The removable rear cover of a floor robot needs a foot inside its right rear corner that drops onto the steel frame and sets the cover's height. 200 a year.

Take the frame's ledge as datum: the top edge of an upright plate, 3 thick and 24 long, running fore and aft. Measure outward from its mid-plane and back from its front end. There it turns up, in a radius of 6, into the plate's rear edge, which rises 112 above the ledge. Its rear end is rounded off at 6 too, so it is flat only from 6 to 18 back. The cover's inner wall, in ABS, passes outside the ledge at an angle. At ledge height it is about 18 out at 4 back, and 7 out at 24 back. It leans inward 4° going up. The foot is fixed to that wall.

On the inner side stands a bin, 20 from the mid-plane at its nearest. A cleaner lowers the cover by hand, so the foot should find the ledge a few millimetres off. It carries part of a 3 kg cover and a hand leaning on it, say 150 N.

One face has to fit a wall that is curved, angled and leaning, and only 200 are needed. Printing in PA12 gives that face without a tool. The block follows the wall with 0.05 for the glue. It is 56 high, so the glued face is large for the load it carries in shear.

The working feature is a slot through its underside. The upper part is 4.4 wide, 0.7 clear of the plate on each side, and its ceiling rests on the ledge. Below that the slot flares to 13 at the mouth, so the cover can come down about 5 mm off and still slide home.

The block covers 20 of the ledge's 24 mm. It starts at 4 back, where the ledge's front radius still stands 0.34 above the flat, and a ceiling with a square front edge would land on that. So this edge has a 3 mm chamfer, and the block bears on the flat from 7 to 18 back: 150 N on 11 × 3 mm is 4.5 MPa, which is little for PA12. It reaches 11.5 inward of the plate's mid-plane, well clear of the bin. The edges that run from the inner side to the wall have 1 mm chamfers.

The part in CadQuery (millimetres):

```python
"""Right cover block, drawn as the left one and mirrored.

The origin is the robot's: the ledge's mid-plane lies at x = -301.5, its front end at y = 396 and its top at z = 150.
Outward is -x, back is +y.
"""

import math
import cadquery as cq

SHELL = 3  # wall of the formed covers
SKIRT_Z = 30  # lower edge of the covers
DRAFT = 4
LOWER_WALL = [(-260, 304), (-198, 338), (-106, 381), (24, 418), (150, 422), (228, 408), (320, 373), (448, 306), (540, 252)]


def cos(a):
    return math.cos(math.radians(a))


def tan(a):
    return math.tan(math.radians(a))


def both(points):
    """A closed outline from its half on +x."""
    return [*points, *[(-p[0], *p[1:]) for p in points[::-1] if p[0]]]


def walled(rows, level, inset=0):
    """All that lies between two drafted side walls."""
    line = cq.Edge.makeSpline([cq.Vector(x, y, 0) for y, x in rows])
    wires = []
    for z in (-20, 420):
        out = (level - z) * tan(DRAFT) - inset / cos(DRAFT)
        points = [
            line.positionAt(k / 16) + line.tangentAt(k / 16).cross(cq.Vector(0, 0, 1)) * out + cq.Vector(0, 0, z)
            for k in range(17)
        ]
        left, right = (
            cq.Edge.makeSpline([cq.Vector(s * p.x, p.y, z) for p in points[::s]], parameters=list(range(17)))
            for s in (1, -1)
        )
        wires.append(
            cq.Wire.assembleEdges(
                [
                    left,
                    cq.Edge.makeLine(left.endPoint(), right.startPoint()),
                    right,
                    cq.Edge.makeLine(right.endPoint(), left.startPoint()),
                ]
            )
        )
    return cq.Workplane(obj=cq.Solid.makeLoft(wires, True))


PLATE = 3
FRAME_X = 300
LEDGE, LEDGE_Z = (396, 420), 150  # the rear cover rests on it


def make_cover_block_left():
    """Glued into the rear cover's corner; its slot drops over the side plate's ledge."""
    (back, end), middle = LEDGE, FRAME_X + PLATE / 2
    block = (
        cq.Workplane("XY", origin=(FRAME_X - 10, back + 4, LEDGE_Z - 16))
        .box(50, end - back - 4, 56, centered=False)
        .edges("|X")
        .chamfer(1)
        .intersect(walled(LOWER_WALL, SKIRT_Z, SHELL + 0.05))
    )
    slot = (
        cq.Workplane("XZ", origin=(middle, back, LEDGE_Z))
        .polyline(both([(2.2, 0), (2.2, -7), (6.5, -16)]))
        .close()
        .extrude(-(end - back))
    )
    # A 3 mm chamfer on the ceiling's front edge clears the ledge's front radius
    relief = (
        cq.Workplane("YZ", origin=(middle - 2.2, 0, 0))
        .polyline([(back, LEDGE_Z - 1), (back + 8, LEDGE_Z - 1), (back, LEDGE_Z + 7)])
        .close()
        .extrude(4.4)
    )
    return block.cut(slot).cut(relief)


result = make_cover_block_left().mirror("YZ")
```
